- Function: hold a signal lamp and its resistor on top of a relay's magnet, under a clear roof.
- Datum: top face of the iron yoke, on its centre line; x forward from its rear face.
- Yoke: 14 mm wide, 1.5 thick. An opening runs from x = 4.05 to 9.3. It is 2.8 wide and narrows to a 1.5 mm neck at x = 5.55.
- A spring's hook begins at x = 6.4; stay behind it.
- Roof: 5.8 above the datum. Cover walls: 9.1 either side.
- Coil bobbin: a flange from x = 1.5 to 2.7. Beside the yoke its rounded corners begin 3.5 below the datum and fall away outward.
- Lamp: 3 mm diameter, 5 long. Resistor: 1.6 mm diameter, 3.6 long. Both lie across the yoke, joined in series.
- Their bare 0.4 mm leads carry 110 V and come up outside the yoke, one on each side. They must keep 1.5 mm from the iron, through air and along surfaces.
- Warm air near a coil; no load but handling and falls.
- 500,000 a year, fitted by hand without tools.

Snap jaws and a press fit need a plastic that gives, so the holder is flame-retardant nylon. All its features open up or down but the jaws' bores, which are 0.12 mm a side wider than their mouths. Their cores are drawn last, when the jaws are free to spread, and it is moulded without slides.

It is a saddle. A 0.9 mm deck lies on the yoke, and cheeks 14.3 mm apart reach 3.4 mm down its sides, between the iron and the bare leads. At 16.4 mm wide it leaves 0.9 mm to each cover wall for the leads. They pass the middle of its length, and round its edges it is 2.9 mm from them to the iron.

A plug fills the rear part of the yoke's opening, 0.03 mm tight a side. It follows the neck, so the saddle can't slide along the yoke. The plug is 1.5 mm deep, while the arms end only 0.4 mm under the roof. Once the cover is on, the plug can't leave its hole.

Lamp and resistor snap into jaws 2 mm long, whose mouths are 0.3 mm narrower than the bodies. The deck ends at x = 6.1, just behind the spring's hook.

The part in FreeCAD (millimetres):

```python
"""Lamp holder. A saddle on the yoke; its arms end just under the cover's roof, which keeps it on.
The origin is on the yoke's top face and centre line, 3.9 forward of its rear face; x runs forward, z up."""

import FreeCAD as App
import Part
from FreeCAD import Vector
from math import radians, tan

DRAFT = 0.5
FIT, PLAY = 0.1, 0.3  # the plug's chamfer; in all, between the cheeks and the yoke
GRIP = 0.06  # in all, where plastic is pressed on or into another piece
YOKE_X, YOKE_T, YOKE_R, YOKE_W = -12, 1.5, 0.8, 14
HINGE_Y = 28.4
YOKE_K = 0.38
YOKE_ALLOWANCE = radians(90) * (YOKE_R + YOKE_K * YOKE_T)
HOOK_ROOT, HOOK_W, HOOK_H = 9.3, 2.8, 1.5  # the spring's post, and its height over the spring
NECK_W, NECK_H = 1.5, 0.2  # between the V-notches in which a hook of the spring seats itself
SPRING_Y = 30.8
SPRING_ARM = SPRING_Y - HINGE_Y
HOLDER_X, HOLDER_L, HOLDER_W, DECK_T = -8.1, 4.4, 16.4, 0.9
CHEEK_H, HOLDER_ARM_L, HOLDER_ARM_H = 3.4, 1.5, 5.4
LAMP_D = 3
LAMP_SIDE = 1
LAMP_Y = DECK_T + LAMP_D / 2
RESISTOR_D = 1.6
RESISTOR_SIDE = -4.8
RESISTOR_Y = 4.7
JAW_T, JAW_L, JAW_H, JAW_BITE = 0.7, 2, 0.7, 0.3


def symmetric(half):
    """The points of an outline from its right half, listed with y rising."""
    return half + [(-x, y) for x, y in reversed(half)]


def hook_seat(root, y, top):
    """The right half of a post from root to top, with a V-notch for the spring's hook at y."""
    mouth = (HOOK_W - NECK_W + NECK_H) / 2
    return [(HOOK_W / 2, root), (HOOK_W / 2, y - mouth), (NECK_W / 2, y - NECK_H / 2), (NECK_W / 2, y + NECK_H / 2), (HOOK_W / 2, y + mouth), (HOOK_W / 2, top)]


def yoke_hook(root=0):
    """The spring's post, which is lanced out of the top leg, with root more of its length."""
    return symmetric(hook_seat(-root, SPRING_ARM - YOKE_R, SPRING_ARM - YOKE_R + HOOK_H))


def yoke_lance():
    """The opening that the post leaves in the top leg."""
    return [(-x, HOOK_ROOT - YOKE_ALLOWANCE - y) for x, y in yoke_hook(YOKE_ALLOWANCE)]


def drafted(length, width, height):
    """A block centred on the origin that narrows as it rises, or as it descends if height is negative."""
    x, y, h = length / 2, width / 2, abs(height)
    inset = h * tan(radians(DRAFT))
    block = Part.makeWedge(-x, 0, -y, -y + inset, -x + inset, x, h, y, y - inset, x - inset)
    return block.rotated(Vector(0, 0, 0), Vector(1, 0, 0), 90 if height > 0 else -90)


cheek = (HOLDER_W - YOKE_W - PLAY) / 2
deck = Part.makeBox(HOLDER_L, HOLDER_W, DECK_T, Vector(-HOLDER_L / 2, -HOLDER_W / 2, 0))
sides = (-(HOLDER_W - cheek) / 2, (HOLDER_W - cheek) / 2)
cheeks = [drafted(HOLDER_L, cheek, -CHEEK_H).translated(Vector(0, y, 0)) for y in sides]
arms = [
    drafted(HOLDER_ARM_L, cheek, HOLDER_ARM_H - DECK_T).translated(Vector((HOLDER_ARM_L - HOLDER_L) / 2, y, DECK_T))
    for y in sides
]

# Plug, pressed into the opening that the spring's post leaves
points = [Vector(YOKE_X - HOLDER_X + y, -x, 0) for x, y in yoke_lance()]
outline = Part.makePolygon(points + points[:1]).makeOffset2D(GRIP / 2, join=2)
plug = Part.Face(outline).extrude(Vector(0, 0, -YOKE_T))
plug = plug.common(Part.makeBox(HOLDER_L, HOLDER_W, 4 * YOKE_T, Vector(-HOLDER_L / 2, -HOLDER_W / 2, -2 * YOKE_T)))
bottom = min(plug.Faces, key=lambda face: face.CenterOfMass.z)
plug = plug.makeChamfer(FIT, bottom.Edges)

# Jaws into which the lamp and the resistor snap
jaws = []
for side, y, d in ((LAMP_SIDE, LAMP_Y, LAMP_D), (RESISTOR_SIDE, RESISTOR_Y, RESISTOR_D)):
    rear = -side - JAW_L / 2
    width, gap = d + 2 * JAW_T, d - JAW_BITE
    block = Part.makeBox(width, JAW_L, y + JAW_H, Vector(-width / 2, rear, 0))
    slot = Part.makeBox(gap, JAW_L, y + JAW_H, Vector(-gap / 2, rear, 0))
    bore = Part.makeCylinder((d - GRIP) / 2, JAW_L, Vector(0, rear, y), Vector(0, 1, 0))
    bore = bore.rotated(Vector(0, rear, y), Vector(0, 1, 0), 90)  # keeps the seam out of the jaws
    jaws.append(block.cut(slot).cut(bore))

result = deck.multiFuse(cheeks + arms + [plug] + jaws).removeSplitter()
Part.show(result)
```
